Two driving lamps on a robot's nose need protection from door frames, kerbs and rubble, with little loss of light.

- Lamp housing: 108 × 78 mm, 30 mm deep. Its lens is 90 × 56 mm with 14 mm corners, centred, and does not stand out from the front.
- Two M5 screws hold the lamp. Seen from its centre they stand at (−46, −31) and (46, 31) mm, and pass through the housing into the hull. The guard uses the same screws.
- The lamps stand side by side, 116 mm from centre to centre, and each has its own guard.
- Rain, mud and hosing; mud must wash off the lens with the guard in place.
- 50 a year.

A flat frame on the lamp's front face needs no brackets, as the lamp's own screws clamp it. I cut it from 4 mm 5052-H32 by laser, tumble the edges and paint it.

The outline is 112 × 82 mm, so it covers the housing's rim and leaves 4 mm to the next guard. The opening of 94 × 64 mm is larger than the lens all round. Only one 6 mm bar crosses the glass, which costs about a tenth of its height and leaves two windows of 29 mm to wash through.

The screws decide the opening's corners. With a radius of 18 mm, 3.3 mm of metal remain beside each 5.5 mm hole; at 10 mm the opening would break into it. The outer corners are concentric with the screws and keep 7.25 mm.

The part in OpenSCAD (millimetres):

```openscad
// Lamp guard.

$fn = 96;

CLEAR_5 = 5.5;
LAMP = [108, 78, 30];
LAMP_SCREWS = [[-46, -31], [46, 31]];
LAMP_GUARD_T = 4;
LAMP_GUARD_BAR = 6;

w = LAMP[0];
h = LAMP[1];

module holes(points, d) {
    for (p = points)
        translate(p) circle(d = d);
}

module rounded_rectangle(width, height, r) {
    offset(r = r)
        square([width - 2 * r, height - 2 * r], center = true);
}

module guard() {
    linear_extrude(height = LAMP_GUARD_T)
        difference() {
            union() {
                difference() {
                    rounded_rectangle(w + 4, h + 4, 10);
                    rounded_rectangle(w - 14, h - 14, 18);
                }
                square([w, LAMP_GUARD_BAR], center = true);
            }
            holes(LAMP_SCREWS, CLEAR_5);
        }
}

guard();
```
